This is the drive wheel's hub for a 1.5 kg robot vacuum cleaner. It joins a steel axle to a soft tyre.

Measure z outward along the axle from the gear case's middle. The axle is 3.96 mm across and ends at z 25.5. From z 15 outward it has two flats, 3.1 mm apart, and an M2 thread in its end for a 6 mm long screw with a 4 mm head. The gear case has a round boss, 11.2 mm across, that ends at z 14.4; a smaller one, which reaches out to 20.3 mm from the axis, ends at z 13.

The tyre is 15 mm wide, from z 14 to 29, on a rim of 48 mm diameter. It must neither turn on the rim nor walk off it.

The wheel carries 6.4 N and up to 0.23 N·m when stalled, among hair and grit. Tyres and hubs must come off for replacement. We need 120,000 a year.

The stall torque settles the bore. Two flats 3.1 mm apart and nearly 10 mm long carry 0.23 N·m with a peak pressure of about 24 MPa, which ABS stands, if they bear over their whole length. So the bore's two flats are cored without draft, 3.12 mm apart all the way, and the core is polished lengthwise there, to let the hub go; its round sides have a draft of 0.5°. The same draft on the flats would leave 0.01 mm beside each at the axle's end, but 0.09 mm near the mouth, so only the last few millimetres would bear. Over 4 mm the peak would be 24 × 9.6 / 4 = 58 MPa, and ABS yields at about 45 MPa. With parallel flats the hub can be one ABS moulding without a metal insert.

The boss is 8 mm across and starts at z 15, which leaves 0.6 mm to the case. A web 1.6 mm thick lies on the axle's end, and the screw clamps it there, with its head sunk in the outer face. A chamfer leads the axle into the bore.

The rim is a 1.6 mm wall behind a 2 mm face, stiffened by six ribs 1 mm thick. It is open toward the gear case, so one core forms the inside and the bore.

For the tyre, a bead 0.8 mm high runs round the inner side of the rim and keeps it from walking off. Eight rounded keys, 0.7 mm proud, carry the torque. The mould parts on the bead, where the rim is widest.

CAD program (build123d, mm):

```python
"""Hub."""

import math
from build123d import *

WALL = 2  # outer face
THIN = 1.6  # rim, and web on the axle's end
DRAFT = 1
RIB_DRAFT = 0.5
LEAD_IN = 0.3  # chamfer unless another is given; the bore's is 0.9
WHEEL_Y = 115
WHEEL_W = 15
RIM_R = 24
CASE_Y = 93.5
AXLE_D = 3.96
AXLE_ENDS = (-9, 25.5)
AXLE_FLAT = 1.55
AXLE_FLAT_FROM = 15


def rect(x0, x1, y0, y1, r=0):
    with BuildSketch() as outline:
        with Locations(((x0 + x1) / 2, (y0 + y1) / 2)):
            size = abs(x1 - x0), abs(y1 - y0)
            RectangleRounded(*size, r) if r else Rectangle(*size)
    return outline.sketch


def disc(r, at=(0, 0)):
    with BuildSketch() as outline:
        with Locations(at):
            Circle(r)
    return outline.sketch


def plan(points, r=0):
    with BuildSketch() as outline:
        Polygon(*points, align=None)
        if r:
            fillet(outline.vertices(), r)
    return outline.sketch


def drafted(outline, z0, z1, angle=DRAFT):
    """The outline stands at z0 and narrows toward z1; a negative angle widens it."""
    prism = Solid.extrude(Pos(0, 0, z0) * outline.face(), (0, 0, z1 - z0))
    sides = [face for face in prism.faces() if abs(face.normal_at().Z) < 1e-6]
    return prism.draft(sides, Plane((0, 0, z0), z_dir=(0, 0, math.copysign(1, z1 - z0))), angle) if angle else prism


def block(x0, x1, y0, y1, z0, z1, r=0, angle=DRAFT):
    return drafted(rect(x0, x1, y0, y1, r), z0, z1, angle)


def post(d, z0, z1, angle=RIB_DRAFT):
    """A round boss or core pin, d across at its free end z1 and wider toward its root z0."""
    return drafted(disc(d / 2), z1, z0, -angle)


def turned(points):
    """A solid of revolution about z from its (r, z) corners."""
    return Solid.revolve((Plane.XZ * plan(points)).face(), 360, Axis.Z)


def lead_in(d, z, way=1, size=LEAD_IN):
    """The chamfer of a hole d across, whose mouth lies at z and opens up (1) or down (-1)."""
    return turned([(0, z + way * 0.1), (d / 2 + size + 0.1, z + way * 0.1), (d / 2 - 0.1, z - way * (size + 0.1)), (0, z - way * (size + 0.1))])


HUB_Z = (WHEEL_Y - CASE_Y - WHEEL_W / 2, WHEEL_Y - CASE_Y + WHEEL_W / 2)
HUB_WEB = AXLE_ENDS[1] + THIN
TYRE_KEYS, BEAD_H, BEAD_Z = 8, 0.8, (HUB_Z[0] + 1.5, HUB_Z[0] + 3)


def tyre_seat(r):
    """The rim: its bead keeps the tyre from walking off, and its keys from turning."""
    inner, outer = HUB_Z
    with BuildPart() as rim:
        add([post(2 * r, inner, BEAD_Z[0], 0), post(2 * (r + BEAD_H), *BEAD_Z, 0), drafted(disc(r), BEAD_Z[1], outer)])
        with PolarLocations(r - 0.5, TYRE_KEYS, start_angle=180 / TYRE_KEYS):
            add(drafted(disc(1.2), BEAD_Z[1], outer - 3))
    return rim.part


inner, outer = HUB_Z
with BuildPart() as hub:
    add(tyre_seat(RIM_R))
    add(drafted(disc(RIM_R - THIN), inner, outer - WALL), mode=Mode.SUBTRACT)
    with PolarLocations(0, 6, start_angle=30):
        add(block(3, RIM_R - 1, -0.5, 0.5, inner + 4, outer - 1, angle=-RIB_DRAFT))
    add(post(8, outer - 1, AXLE_FLAT_FROM))
    # the bore's flats have no draft, so that they bear over their whole length
    add(post(AXLE_D + 0.02, AXLE_FLAT_FROM - 1, AXLE_ENDS[1]) & block(-AXLE_FLAT - 0.01, AXLE_FLAT + 0.01, -3, 3, AXLE_FLAT_FROM - 1, AXLE_ENDS[1], angle=0), mode=Mode.SUBTRACT)
    add([lead_in(2 * AXLE_FLAT, AXLE_FLAT_FROM, -1, 0.9), post(4.8, outer + 1, HUB_WEB, 3)], mode=Mode.SUBTRACT)
    Hole(1.1)

result = hub.part
```
